The coolant filter's shell is a stainless 316 tube, 304.8 mm outside with a 6 mm wall. One end opens for service; the other needs a permanent closure, which is your part. There are two filters in each unit, so 600 a year.

It has to match the tube's outside diameter at the joint and stay leak-tight for the life of the unit. Inside is water with 25% propylene glycol at up to 8 bar, and our rule is that walls must stand three times the working pressure. Nothing is mounted on the closure, and it carries no load apart from pressure.

At 24 bar a flat plate over this bore is a poor choice: held at its rim and stressed to 170 MPa, it would have to be about 15 mm thick. A dished cap does the job in 4 mm, provided that it is domed right across.

It starts as 316 stainless sheet. The dome is pressed first, a little at a time with a dishing press's stock tools; then the knuckle is spun over a mandrel and the rim trimmed. At 600 a year that avoids a pair of deep-drawing dies. Spinning asks for an easy knuckle, here 46.5 mm in radius. The crown has a single radius of 305 mm right across.

Spinning the whole cap would save the pressing, but leave a flat centre where the blank is clamped, some 78 mm across. That would be the weak spot at 24 bar. Taken as a plate held at its edge, it would see 0.75 × 2.4 × 39² ÷ 4² = 171 MPa, against a yield of about 205 MPa. But a crown that starts out level there can't hold that edge. Free to turn, the flat would see 1.24 × 2.4 × 39² ÷ 4² = 283 MPa, and the nearly level crown round it would add more. Such a cap would miss our rule: its centre would yield and bulge at 17 bar or less.

So the crown has no flat, and runs straight into the knuckle. At 24 bar that sees 2.4 × 305 × 1.39 ÷ (2 × 4) = 127 MPa, where 1.39 allows for the knuckle. That is well under the yield, so by this sum the cap meets our rule. A pressure test still has to confirm it.

A straight 12 mm skirt meets the shell flush outside for a butt weld. The cap is 81.2 mm deep.

CAD program (CadQuery, mm):

```python
"""Filter cap."""

from math import cos, radians, sin
import cadquery as cq

TUBE = {4: (101.6, 2.1), 6: (152.4, 2.8), 8: (203.2, 4.8), 12: (304.8, 6)}  # size: outside, wall
CAP_T, CAP_CROWN, CAP_ANGLE, CAP_SKIRT = {8: 3, 12: 4}, 203.2, 24.2, 12  # the crown's radius is for 8 in tube, and grows with the size


def cap_line(size, inset):
    """The points of a dished cap's line, this far inside its outer face, from the crown at z = 0 up to the rim."""
    a, dish = radians(CAP_ANGLE), CAP_CROWN * size / 8  # domed right across: a flat centre would bulge
    knuckle = (TUBE[size][0] / 2 - dish * sin(a)) / (1 - sin(a))
    x, z = (dish - knuckle) * sin(a), dish - (dish - knuckle) * cos(a)  # knuckle's centre
    crown, corner = dish - inset, knuckle - inset
    middle = (a + radians(90)) / 2
    return [
        (0, inset),
        (crown * sin(a / 2), dish - crown * cos(a / 2)),
        (crown * sin(a), dish - crown * cos(a)),
        (x + corner * sin(middle), z - corner * cos(middle)),
        (x + corner, z),
        (x + corner, z + CAP_SKIRT),
    ]


size = 12

outer, inner = cap_line(size, 0), cap_line(size, CAP_T[size])
result = (
    cq.Workplane("XZ")
    .moveTo(*outer[0])
    .threePointArc(outer[1], outer[2])
    .threePointArc(outer[3], outer[4])
    .lineTo(*outer[5])
    .lineTo(*inner[5])
    .lineTo(*inner[4])
    .threePointArc(inner[3], inner[2])
    .threePointArc(inner[1], inner[0])
    .close()
    .revolve(360, (0, 0, 0), (0, 1, 0))
)
```
